- Input gear on the motor shaft of a robot joint; 0.32 Nm peak, both directions.
- Datum: the front face of the front rotor bearing, forward positive. The bearing is 4 x 9 x 4 mm, with an inner ring 5.6 mm across.
- The shaft is 4.005 mm in diameter, hollow, and ends at 7.3 mm.
- Three 21-tooth planets, module 0.6, 20 degrees, shifted inward by 0.3 module, lie at 9.9 mm from the axis and from 3.8 to 7.3 mm. The stage's ring has 54 teeth and its ratio is 5.5.
- Between bearing and planets the gear passes a fixed washer with a 6 mm hole, at 3.5 to 3.7 mm. A carrier turns from 7.4 mm on.
- Apart from a light press, the two bearings' inner rings have nothing else to hold them on the shaft.
- Yearly need: 1,000.

A ratio of 5.5 with a 54-tooth ring needs a sun of 12 teeth. At 20 degrees, so few teeth are undercut unless they are shifted outward by about (17 - 12) / 17 = 0.29 module. The shift of 0.3 does that and matches the planets.

The gear must also hold the bearings, so a 5.4 mm sleeve runs back 3.8 mm from the teeth to the front bearing. It touches only the inner ring and passes the washer with 0.3 mm all round.

Only about 1 mm of steel lies between tooth root and bore, too little for a keyway. The bore is therefore 3.98 mm, a 0.025 mm press on the shaft. Each tooth contact carries just 0.32 / (3 x 0.0036) = 30 N, but this is the fastest mesh, so the gear is case-hardened 16MnCr5. Bore and sleeve end are ground after hardening, to keep the bearings square. The front of the teeth is chamfered 0.5 mm.

The part in FreeCAD (millimetres):

```python
"""Arm first sun. z points forward from the joint's output face; the front face of the front rotor bearing is at z = -22.7."""

import math
import FreeCAD as App
import Part
from FreeCAD import Vector

length = 47
bearing = (30, 37, 4)      # output bearing
face = 3.5                 # width of the second stage
carrier = 2                # first carrier's thickness
PROUD = 1.5
LIP = 1.5
COVER = 10
ROTOR_BEARING = (4, 9, 4)
ROTOR_DISC = 1.8
RING_MAGNET = (10, 16, 2)
MAGNET_GAP = 1.5
MODULE, SUN, SHIFT, PRESSURE_ANGLE = 0.6, 12, 0.3, 20      # two planetary stages of the same ratio in one ring gear
BACKLASH = 0.025      # off each gear's teeth: a mesh has 0.05, and runs free with its centres 0.06 out
FIRST_FACE = 3.5
TOOTH_LEAD = 0.5
SLEEVE = 5.4
WASHER = 0.2
END_FLOAT = 0.1
bearing_end = PROUD + LIP + bearing[2]
flange_end = bearing_end + 2.2
carrier_at = flange_end + face + 2 * (WASHER + END_FLOAT)
ring_end = carrier_at + carrier + FIRST_FACE + WASHER + 2 * END_FLOAT
motor_end = length - COVER
disc_end = motor_end - MAGNET_GAP - RING_MAGNET[2]
hub_end = disc_end - ROTOR_DISC - 1


def turned(profile):
    """A round part from its (radius, z) outline."""
    points = [Vector(r, 0, z) for r, z in profile]
    outline = Part.Face(Part.makePolygon(points + points[:1]))
    return outline.revolve(Vector(0, 0, 0), Vector(0, 0, 1), 360)


def flank_angle(teeth, shift, r, thinner):
    """Half the angle that a tooth covers at radius r."""
    pressure, pitch = math.radians(PRESSURE_ANGLE), MODULE * teeth / 2
    there = math.acos(min(pitch * math.cos(pressure) / r, 1))
    return (MODULE * (math.pi / 2 + 2 * shift * math.tan(pressure)) - thinner) / (2 * pitch) + math.tan(pressure) - pressure - math.tan(there) + there


def tooth_flanks(teeth, shift, steps, z):
    """Points on each involute, all round from the first tooth on +x."""
    base = MODULE * teeth / 2 * math.cos(math.radians(PRESSURE_ANGLE))
    end = math.sqrt(tip_radius(teeth, shift) ** 2 - base ** 2)
    radii = [math.hypot(base, end * k / steps) for k in range(steps + 1)]
    flanks = []
    for k in range(teeth):
        for side in (-1, 1):
            flank = []
            for r in radii[::-side]:
                a = 2 * math.pi * k / teeth + side * flank_angle(teeth, shift, r, BACKLASH)
                flank.append(Vector(r * math.cos(a), r * math.sin(a), z))
            flanks.append(flank)
    return flanks


def toothed(teeth, shift, z):
    """Under the base circle, the flanks of suns and planets run straight in to the root."""
    flanks, root = tooth_flanks(teeth, shift, 4, z), tip_radius(teeth, shift) - 2.25 * MODULE
    edges = []
    for k, (flank, following) in enumerate(zip(flanks, flanks[1:] + flanks[:1])):
        for n in range(0, len(flank) - 1, 2):
            edges.append(Part.Arc(*flank[n:n + 3]).toShape())
        floor = []
        if k % 2:
            for p in (flank[-1], following[0]):
                scale = root / math.hypot(p.x, p.y)
                floor.append(Vector(p.x * scale, p.y * scale, z))
        edges += Part.makePolygon([flank[-1]] + floor + [following[0]]).Edges
    return Part.Face(Part.Wire(edges))


def tip_radius(teeth, shift):
    return MODULE * (teeth / 2 + shift + 1)


SUN_BORE = ROTOR_BEARING[0] - 0.02


def tooth_lead(teeth, shift, front):
    """What the chamfer takes off the teeth at the end that goes in first."""
    tip = tip_radius(teeth, shift)
    lead = turned([(tip - TOOTH_LEAD, front), (tip + TOOTH_LEAD, front), (tip + TOOTH_LEAD, front - 2 * TOOTH_LEAD)])
    return lead.rotated(Vector(0, 0, 0), Vector(0, 0, 1), 180 / teeth)      # the seam lies in a gap between teeth


# Tip, end of the teeth, and end of the sleeve that holds the rotor bearings' inner rings.
teeth_end = WASHER + END_FLOAT - ring_end
tip = teeth_end + FIRST_FACE
end = -hub_end + 2 * ROTOR_BEARING[2]

gear = toothed(SUN, SHIFT, teeth_end).extrude(Vector(0, 0, FIRST_FACE))
gear = gear.cut(tooth_lead(SUN, SHIFT, tip))
gear = gear.fuse(Part.makeCylinder(SLEEVE / 2, teeth_end - end, Vector(0, 0, end)))
gear = gear.cut(Part.makeCylinder(SUN_BORE / 2, tip - end, Vector(0, 0, end)))

result = gear.removeSplitter()
Part.show(result)
```
